- Purpose: hold a removable front panel clear of a cabinet frame, so that the joint can be rinsed. Four pieces stand under the panel, one at each side.
- The frame face and the panel's edge are parallel and 10 mm apart.
- Depths are measured back from the panel's front. The panel's folded edge is flat from 3 to 20 mm; the frame runs from 0 to 50 mm.
- On two of the lower pieces a 6 mm locating pin stands toward the panel, its axis at 11 mm.
- The panel weighs 7.5 kg and may rest on two pieces.
- The pieces should not show from the front, and should block little of the gap.
- The frame is welded stainless steel, hosed daily.
- Quantity: 150 a year.

A continuous strip would hold the panel but close the gap that has to be rinsed. Short blocks leave it open.

The 10 mm gap is a stock bar thickness, so 25 x 10 mm flat bar in stainless 304 needs only saw cuts and no machining to height. Cut 16 mm long and set 5 mm behind the panel's front, a block runs from 5 to 21 mm. It supports the flat of the fold to its edge and stays in shadow. The 6 mm pin, from 8 to 14 mm, stands fully on it.

Load decides nothing here: half the panel is 37 N, on about 25 x 15 mm of contact. The 25 mm width gives a weld on each side room enough. The four below are 10 mm thick. The two at the sides are turned upright and sawn from 25 x 8 mm flat bar, to the same length. Two 10 mm blocks there would fill both 10 mm gaps and leave the panel no play, so it would jam if frame or panel were slightly out of size. Welded to the frame, the 8 mm blocks leave 2 mm a side. The program builds the lower piece; with bar = SIDE_TAB it builds the side one.

CAD program (FreeCAD, mm):

```python
"""Panel tab. The origin is the middle of the block: x runs along the frame, y across the gap, z back from the panel's front, which lies at z = -13."""

import FreeCAD as App
import Part
from FreeCAD import Vector

GAP = 10
TAB = 25
LENGTH = 16

result = Part.makeBox(TAB, GAP, LENGTH, Vector(-TAB / 2, -GAP / 2, -LENGTH / 2))
Part.show(result)
```
